Two rods in line must push and pull each other although their guides never line up exactly; this piece ties them together. The front rod is 24.94 mm across and ends in a head of 30 mm diameter, 7 mm thick. The rear one carries a 52 mm block with a pilot of 30.94 mm, standing 2.5 mm out of its face, three M5 threads on a 39 mm circle and a 3 mm dowel. From that face, a 3.5 mm wide pocket in the front rod lies 16.5 mm forward; it must keep the two from turning against each other. Seen from behind, with the block's flat on top, 24 mm above the axis, one of the evenly spaced threads lies straight below the axis. The dowel, which stands out by 4 mm, is on the same circle 60° anticlockwise from that thread, and the pocket is 68° clockwise from it. Allow the head 0.5 mm to each side and 0.2 mm along the axis. The pull reaches 2,626 N. All this moves in a 59 mm bore, with 25 mm of length free in front of the block, and a fitter needs a hold for a spanner. Make 300 yearly.

A stepped ring does it. Its 31 mm recess takes head and pilot, and the front rod passes through a 26 mm hole, which gives 0.5 mm to each side. The recess is 9.7 mm deep: 2.5 for the pilot, 7 for the head and 0.2 of end float. That depth is held to 0.05 mm.

In front stays a lip 10.3 mm thick. With the edges broken, the head pulls on about 123 mm² of it, so 2,626 N gives 21 MPa, and aluminium 6061 is enough. The lip also has room for the M5 heads, sunk by 5.5 mm, and for a radial M4 hole 3.5 mm from the front. A dog screw in that hole stands in the rod's pocket.

The outside is 52 mm like the block, and the length is 20 mm. Both diameters of the bore are turned; flats, screw holes and an 8 mm slot for a hook spanner are milled.

CAD program (CadQuery, mm):

```python
"""Coupling. z runs rearward from its front face, so the block's face is at z = 20; y is up."""

import math
import cadquery as cq

SLIP = 0.05  # on a hole that slips over a dowel
EDGE = 0.5  # chamfers
BORE_EDGE = 0.3
CLEAR = {3: 3.4, 4: 4.5, 5: 5.5, 8: 8.5}
COUPLING_L = 20
SQUARE = 75


def polar(r, angle):
    return r * math.cos(math.radians(angle)), r * math.sin(math.radians(angle))


ROD_D = 25
DOWEL_D = 3
DOWEL_OUT = 5
CBORE = {4: (8, 4.5), 5: (9.5, 5.5)}  # diameter and depth for socket screws
DISC_D, DISC_TOP, COUPLING_AF = 52, 24, 50
SPANNER_W, SPANNER_FROM, SPANNER_DEPTH = 8, 5, 7
LOCK_SCREW = 4
LOCK_Z = 3.5
LOCK_ANGLE = 202
FLOAT, END_FLOAT, CARRIER_HEAD_D, CARRIER_HEAD_T = 0.5, 0.2, 30, 7  # to each side and along the axis
DISC_PILOT = CARRIER_HEAD_D + 2 * FLOAT
DISC_PILOT_L = 2.5
DISC_PCD = 39
DISC_SCREW = 5
DISC_SCREWS = [polar(DISC_PCD / 2, 30 + 120 * k) for k in range(3)]
DISC_DOWEL = polar(DISC_PCD / 2, 330)
COUPLING_LIP = COUPLING_L - DISC_PILOT_L - END_FLOAT - CARRIER_HEAD_T


def side(angle, distance):
    """The plane of a face at that angle round the centre line; its x runs along the piece's z."""
    return cq.Plane(origin=(*polar(distance, angle), 0), xDir=(0, 0, 1), normal=(*polar(1, angle), 0))


rod_r = ROD_D / 2 + FLOAT
pilot_r = DISC_PILOT / 2
bore = (
    cq.Workplane("XZ")
    .polyline([
        (0, 0),
        (rod_r + BORE_EDGE, 0),
        (rod_r, BORE_EDGE),
        (rod_r, COUPLING_LIP - BORE_EDGE),
        (rod_r + BORE_EDGE, COUPLING_LIP),
        (pilot_r, COUPLING_LIP),
        (pilot_r, COUPLING_L - BORE_EDGE),
        (pilot_r + BORE_EDGE, COUPLING_L),
        (0, COUPLING_L),
    ])
    .close()
    .revolve(360, (0, 0, 0), (0, 1, 0))
)

flats = (
    cq.Workplane("XY")
    .box(COUPLING_AF, SQUARE, COUPLING_L, centered=(True, True, False))
    .translate((0, DISC_TOP - SQUARE / 2, 0))
)

# for a hook spanner
spanner_length = COUPLING_L + SPANNER_W - SPANNER_FROM
spanner_slot = (
    cq.Workplane(side(90, DISC_TOP))
    .center(SPANNER_FROM + spanner_length / 2, 0)
    .slot2D(spanner_length, SPANNER_W)
    .extrude(-SPANNER_DEPTH)
)

cbore_d, cbore_depth = CBORE[DISC_SCREW]
screw_holes = cq.Workplane("XY").pushPoints(DISC_SCREWS).circle(CLEAR[DISC_SCREW] / 2).extrude(COUPLING_L)
screw_heads = cq.Workplane("XY").pushPoints(DISC_SCREWS).circle(cbore_d / 2).extrude(cbore_depth)
dowel_hole = (
    cq.Workplane("XY", origin=(0, 0, COUPLING_L))
    .pushPoints([DISC_DOWEL])
    .circle((DOWEL_D + SLIP) / 2)
    .extrude(-DOWEL_OUT)
)
lock_hole = (
    cq.Workplane(side(LOCK_ANGLE, DISC_D / 2))
    .center(LOCK_Z, 0)
    .circle(LOCK_SCREW / 2)
    .extrude(-DISC_D / 2)
)

coupling = (
    cq.Workplane("XY")
    .circle(DISC_D / 2)
    .extrude(COUPLING_L)
    .edges("%CIRCLE")
    .chamfer(EDGE)
    .cut(bore)
    .intersect(flats)
    .cut(spanner_slot)
    .cut(screw_holes)
    .cut(screw_heads)
    .cut(dowel_hole)
    .cut(lock_hole)
)

result = coupling
```
